A 140 g desktop robot drives on two wheels and needs grip on desks and smooth floors.

- Rim, measured from the wheel's middle plane: 28.5 mm across, 7 mm wide; in the middle a bead 0.7 mm high, 2 mm wide at its foot and 1 mm at its crest
- Outside diameter about 34 mm, no wider than the rim
- Drive: normally 0.13 N at the tread; a stalled motor can slip the wheel
- Load: 48 N when a hand presses on the robot
- Must stay on while driving, yet be changed by a teacher without tools or glue
- Must not mark furniture or catch on cable edges
- Quantity: 20,000 a year

Staying on without glue calls for stretch and a positive lock. The bore is 27.7 mm on a 28.5 mm rim, so the tyre is stretched by 2.9%. A groove in the bore takes the rim's bead and stops it walking sideways. Both bore edges have a 0.5 mm lead-in, so the section is symmetrical and fits either way round.

Natural rubber grips smooth desks and stretches easily over the bead. It is compression moulded, parted in the middle plane and stripped off the core. Whether it marks furniture is to be tested.

The section is 7 mm wide and 3.15 mm thick. Its outer edges are rounded by 1.2 mm, to ride over cable and paper edges. Eighty shallow grooves, 0.32 mm deep, run straight across the tread, about 1.3 mm apart. They run out at both sides, so the mould can open along the axle. Stretching adds roughly 0.7 mm to the 34 mm diameter, alike on both wheels.

CAD program (CadQuery, mm):

```python
"""Tyre."""

import cadquery as cq

WHEEL_D = 34
TYRE_W, TYRE_EDGE_R, TREAD_RIBS, TREAD_GROOVE_W, TREAD_DEPTH = 7, 1.2, 80, 0.6, 0.3
RIM_D = 28.5
BEAD_H, BEAD_W, TYRE_GRIP, TYRE_LEAD_IN = 0.7, 2, 0.8, 0.5

bore = (RIM_D - TYRE_GRIP) / 2
seat = [(bore + TYRE_LEAD_IN, TYRE_W / 2), (bore, TYRE_W / 2 - TYRE_LEAD_IN), (bore, BEAD_W / 2), (bore + BEAD_H, BEAD_W / 4)]
section = [(WHEEL_D / 2, -TYRE_W / 2), (WHEEL_D / 2, TYRE_W / 2), *seat, *[(r, -z) for r, z in seat[::-1]]]

tyre = (
    cq.Workplane("XZ")
    .polyline(section)
    .close()
    .revolve(360, (0, 0), (0, 1))
    .edges(cq.selectors.RadiusNthSelector(-1))
    .fillet(TYRE_EDGE_R)
)

grooves = (
    cq.Workplane("XY")
    .polarArray(WHEEL_D / 2 - TREAD_DEPTH + TREAD_GROOVE_W / 2, 180 / TREAD_RIBS, 360, TREAD_RIBS)
    .circle(TREAD_GROOVE_W / 2 + 0.02)
    .extrude(TYRE_W, both=True)
)

result = tyre.cut(grooves)
```
